In our scrubbing robot an upright actuator presses the brush deck onto the floor. Its upper end must be able to rise against springs, so the brushes follow the floor. Design the piece that links actuator and springs.

Datum: top of a steel shelf, midway between two posts.

- Posts: 10 across, at ±96, standing 80 up. Brass bushes, 12 outside with 19 mm flanges, slide on them; a spring presses down on each.
- Actuator: hangs in the middle through a hole in the shelf, 56 wide. Above it is a load cell, 34 across, whose top face is 98 up and takes an M8 screw from above.
- Travel: from resting on the shelf to 24 up.
- Room: 140 above the shelf, at the top of travel.

At the lower end it carries 170 N of deck weight. If the actuator stalls at the upper end, it pushes up with 650 N. Damp air. 300 a year.

The load cell's seat lies 98 above the shelf while the bushes sit at the bottom, so the piece is a hat: two feet, two uprights and a top. One strip of steel folds into that, with no welds to pull the bush holes apart.

The stall load sets the section. Each post takes 325 N, so beside the load cell, 17 from the middle, the top bends with 325 × 79 = 25.7 N m. A strip 50 × 4 has 133 mm³: 193 MPa, under the 235 of S235. At the screw hole, 41 wide, it would just reach 235 if the clamped load cell did not stiffen it; a stall there is to be tested.

The uprights stand at ±70, clear of the actuator and the springs. The feet lie flat on the shelf and form the lower stop. The bush holes are reamed to 12 after folding; the top has a 9 mm hole for the M8 screw. The part is zinc plated.

The part in CadQuery (millimetres):

```python
"""Bridge. It carries the deck's actuator, and rides up two posts against their springs when that presses the brushes down."""

import cadquery as cq

THICK = 8
THIN = 5
SHELF_Z = 268
SHELF_TOP = SHELF_Z + THIN
CLEAR = {3: 3.4, 4: 4.5, 5: 5.5, 6: 6.6, 8: 9}
BUSH_D = 12
CLEVIS_PIN = 30
PUSH_SHUT = 165
DECK_Z = 66
DECK_RANGE = (-28, 32)
DECK_TOP = DECK_Z + THICK
PUSH_OUT = DECK_RANGE[1]
LOAD_CELL_H = 40
PUSH_LOW = DECK_TOP + CLEVIS_PIN
PUSH_HIGH = PUSH_LOW + PUSH_SHUT + PUSH_OUT
BRIDGE_Z = PUSH_HIGH + CLEVIS_PIN + LOAD_CELL_H
BRIDGE_T = 4
BRIDGE_POSTS = ((-96, 0), (96, 0))

INNER_R = BRIDGE_T  # inside radius of one thickness
OUTER_R = 2 * BRIDGE_T
WALL_IN = 70 - BRIDGE_T / 2
WALL_OUT = 70 + BRIDGE_T / 2
UNDERSIDE = BRIDGE_Z - SHELF_TOP
TOP = UNDERSIDE + BRIDGE_T

# Bent sheet: the right half of its section, mirrored
bridge = (
    cq.Workplane("XZ")
    .moveTo(0, TOP)
    .hLineTo(WALL_OUT - OUTER_R)
    .tangentArcPoint((OUTER_R, -OUTER_R))
    .vLineTo(BRIDGE_T + INNER_R)
    .tangentArcPoint((INNER_R, -INNER_R))
    .hLineTo(112)
    .vLineTo(0)
    .hLineTo(WALL_IN + OUTER_R)
    .tangentArcPoint((-OUTER_R, OUTER_R))
    .vLineTo(UNDERSIDE - INNER_R)
    .tangentArcPoint((-INNER_R, INNER_R))
    .hLineTo(0)
    .mirrorY()
    .extrude(50 / 2, both=True)
)

# Holes for the post bushes and the actuator's bolt
bridge = (
    bridge.copyWorkplane(cq.Workplane("XY", origin=(0, 0, TOP)))
    .pushPoints(BRIDGE_POSTS)
    .hole(BUSH_D)
    .pushPoints([(0, 0)])
    .hole(CLEAR[8])
)

result = bridge
```
